Eight of these hold the two ABS side panels of a trolley to its steel uprights, 1,600 a year.

- Datum: the centreline of an upright, a 20 mm square tube.
- Panel: its flat inner face lies 78.1 mm outboard. The part joins it there with nothing showing outside, and a pocket up to 1 mm deep may be cut to place it.
- Upright: an M6 nut is set in the middle of its front or back face, with a head 13 mm across and 1.5 mm proud. The screw runs square to the panel's normal, and is driven from the trolley's open front or back.
- The panel must shift by 1 mm up, down, in and out before tightening, so that its seams come even.
- A large M6 washer, 18 mm across, is available.
- Load: 50 N on the panel, in any direction, all on one part.

Since the screw comes from the front or back, the part runs past the upright and bears on the nut's head. That needs only a plain bar with one cross hole, and no thread.

I saw it from 15 × 20 mm ABS bar, which bonds to the ABS panel with solvent cement. At 88.8 mm long, it starts level with the upright's inner side and ends 0.7 mm inside the panel's pocket.

The hole is 8 mm for an M6 screw, which gives the 1 mm of shift each way. It lies 10 mm from the end, on the upright's centreline. The washer covers the hole and bears on the flat between the bar's rounded corners, 14 mm wide.

The section at the hole is the weakest. 50 N × 78.8 mm = 3.9 N·m, and with Z = 400 mm³ in the weaker direction this gives 10 MPa. ABS stands about 40.

CAD program (build123d, mm):

```python
"""Side boss. It reaches past an upright, and is screwed to its face.

Its inner end lies at z = 0, the upright's centreline at z = -10, and the panel toward -z; the screw runs along x.
"""

import math
from build123d import *

WALL = 3  # the shells' mean wall
SEAM = 0.1  # bond line between shells
BASE_LOW = 104
BASE_HIGH = 124
BASE_PLATE_T = 6
CASTOR_H = 108
CROWN_R, BULGE_R, TORSO_HALF = 183, 400, 176
READER_EARS_Y = -158
PANEL_FIELD = 10
TUBE = 20
POST_X = 105
POST_Y = 75
FRONT_BOSS_X = 52
FLOAT_HOLE = 8
BOSS_BAR = (15, 20, 3)
ARM_BOSS_L = 18
BOSS_SOCKET = 0.8


def cos(degrees):
    return math.cos(math.radians(degrees))


BASE_PLATE_TOP = CASTOR_H + BASE_PLATE_T
BOSS_MITRE = math.degrees(math.asin(FRONT_BOSS_X / (BULGE_R - WALL)))
BELLY_Y = CROWN_R - BULGE_R + (BULGE_R - WALL) * cos(BOSS_MITRE) + BOSS_SOCKET / cos(BOSS_MITRE)  # only for the front and reader bosses, which are other parts
BOSS_LENGTHS = {
    "Base boss": BASE_LOW + BASE_HIGH - WALL + BOSS_SOCKET - SEAM - BASE_PLATE_TOP,
    "Front boss": round(BELLY_Y - SEAM - POST_Y - TUBE / 2, 1),
    "Reader boss": round(BELLY_Y - SEAM + READER_EARS_Y, 1),
    "Side boss": TORSO_HALF + PANEL_FIELD - WALL + BOSS_SOCKET - POST_X + TUBE / 2,
    "Arm boss": ARM_BOSS_L,
}

with BuildPart() as bar:
    with BuildSketch():
        RectangleRounded(*BOSS_BAR)
    extrude(amount=-BOSS_LENGTHS["Side boss"])
    with Locations((0, 0, -TUBE / 2)):
        Cylinder(FLOAT_HOLE / 2, BOSS_BAR[0], rotation=(0, 90, 0), mode=Mode.SUBTRACT)

result = bar.part
```
